A closed server slide has to stay shut by itself until the server is fastened. This piece sits on a fixed plate at the slide's tail and catches the moving member as it comes home. Datum: the 4 mm rivet that holds it, x rearward, heights above the plate.

- The moving member is a channel, open toward the plate. Its walls are 22 mm apart at 4 mm height and end at x -9.5 when home. Both have notches from x -20.5 to -13.5.
- Under a full server the tail may arrive 1.9 mm off centre.
- A fixed tab ends at x -25. Parts overhead leave 6.1 mm of height, but only 5.3 mm under a rivet head 5.5 mm across, at x -17.5, y 0 when home.
- Four rivet heads, 5.5 mm across and 0.8 mm high, stand on the plate at x -11.5 and 0.5, y ±9.
- The rivet's grip is 3.5 mm, including the 1.5 mm plate.
- Hold about 15 N; release by pulling alone. It must not turn on its rivet.
- 100,000 a year.

The notches face each other, so two arms with outward barbs hold evenly on both walls. I mould the clip in TPU of 50 Shore D: with so little length the arms are short and thick, and a stiffer plastic would need much more force to squeeze.

The arm tips start 2.3 mm inside the walls, which still catches a tail 1.9 mm off centre. From there a ramp of about 21 degrees leads to the barb, 1.3 mm proud of the wall's inner face. Its back slopes at 40 degrees so that a pull releases it. Each arm is 4 mm high and 3.5 mm thick, 1.5 mm at the tip, bends over 9 mm and must give 1.3 mm. At a modulus of 100 MPa plain bending takes 7.5 N; shear and the give of the root lower that to about 5 N. With friction of 0.3 (17 degrees) I estimate 2 × 5 × tan 57° = 15 N out and 2 × 5 × tan 38° = 8 N in; both need testing. With the tail 1.9 mm off centre one arm alone gives 3.2 mm, and both forces rise by a quarter.

Thicker arms would hold too hard: at 5.5 mm each takes about 14 N, and the hold is 2 × 14 × tan 57° = 43 N, nearly three times the 15 N asked for. The thickness is taken off the inside, so the ramps and barbs keep their places against the walls.

The foot is cut away round the two rear rivet heads with 5.8 mm hollows, which key it against turning. The arms run 1.2 mm above the plate, 0.4 mm clear of the front two. A counterbore leaves 2 mm of TPU under the rivet's head, for the 3.5 mm grip. The top is 5.2 mm above the plate.

The model, in OpenSCAD:

```openscad
// Hold-in clip. Its rivet stands at x = 727.5, y = 0, and the plate's top is at z = 3.

$fn = 96;
eps = 0.01;

T = 1.5;  // sheet of the slide's members
INNER_T = 1.2;  // the inner one is the moving member
GROOVE_R = 1.53;
GROOVE_SLOPE = 30;
// ball centres
OUTER_ROW_Y = 17.65;
OUTER_ROW_Z = 9.25;
INNER_ROW_Z = 6.95;
SLOPE = tan(GROOVE_SLOPE);
GROOVE_CORNER = (GROOVE_R + T / 2) / cos(GROOVE_SLOPE);
INNER_ROW_Y = OUTER_ROW_Y - 2 * GROOVE_CORNER + (OUTER_ROW_Z - INNER_ROW_Z) * SLOPE;
GAP = 0.3;
FRONT_T = 2;
MID_END = 701;
DETENT_X = 714;
HOLLOW_RIVET = 4;
HOLE_PLAY = 0.1;
PLATE_RIVETS = [for (x = [716, 728], y = [-9, 9]) [x, y]];
CLIP_X = 727.5;
CLIP_FOOT = [11.8, 17];
CLIP_KEY = 5.8;
CLIP_TOP = 8.2;
CLIP_H = 4;
CLIP_END = 734;
ARM_W = 3.5;
ARM_TIP_X = MID_END + 2;
ARM_ROOT_X = 721.5;
ARM_LEAD = 2.3;  // the tips stand so far inside the inner member's walls, whose tail comes home low under a full server
BARB = 1.3;
BARB_SLOPE = 40;
BARB_Y = INNER_ROW_Y - GROOVE_R - INNER_T;
CLIP_SEAT = T + (T + FRONT_T);  // seat of the rivet's head, 3.5 above the plate's underside
MOUNT_T = 1.5;
CORNER_R = 1.5;

// TPU of 50 Shore D. Its barbs snap into the notches of the inner member's walls and keep the rail shut
// with about 15 N, by estimate; its foot is keyed on two of the plate's rivet heads
arm = BARB_Y - GAP;
run = 1 / tan(BARB_SLOPE);
crest = DETENT_X - BARB * run;
side = [
    [ARM_TIP_X, BARB_Y - ARM_LEAD],
    [crest - GAP, BARB_Y + BARB],
    [crest, BARB_Y + BARB],
    [DETENT_X + GAP * run, arm]
];
foot_h = CLIP_TOP - CLIP_H - T - MOUNT_T;

// strip from x0 to x1, symmetric about the x axis, with round corners at x1
module tongue(x0, x1, half_w) {
    hull() {
        translate([x0, -half_w])
            square([x1 - CORNER_R - x0, 2 * half_w]);
        for (s = [-1, 1])
            translate([x1 - CORNER_R, s * (half_w - CORNER_R)])
                circle(r = CORNER_R);
    }
}

module clip_profile() {
    difference() {
        union() {
            polygon(concat(
                [for (p = side) [p[0], -p[1]]],
                [for (i = [len(side) - 1 : -1 : 0]) side[i]]
            ));
            tongue(DETENT_X, CLIP_END, arm);
        }
        tongue(ARM_TIP_X - 1, ARM_ROOT_X, arm - ARM_W);
    }
}

module foot() {
    translate([0, 0, T + MOUNT_T])
        linear_extrude(foot_h + eps)
            difference() {
                translate([CLIP_X, 0])
                    offset(r = CORNER_R) offset(delta = -CORNER_R)
                        square(CLIP_FOOT, center = true);
                // keys
                for (i = [2, 3])
                    translate(PLATE_RIVETS[i])
                        circle(d = CLIP_KEY);
            }
}

module rivet_hole() {
    translate([CLIP_X, 0, 0]) {
        cylinder(d = HOLLOW_RIVET + HOLE_PLAY, h = CLIP_TOP + 1);
        translate([0, 0, CLIP_SEAT])
            cylinder(d = 2 * HOLLOW_RIVET, h = CLIP_TOP - CLIP_SEAT + 1);
    }
}

module clip() {
    difference() {
        union() {
            translate([0, 0, CLIP_TOP - CLIP_H])
                linear_extrude(CLIP_H)
                    clip_profile();
            foot();
        }
        rivet_hole();
    }
}

clip();
```
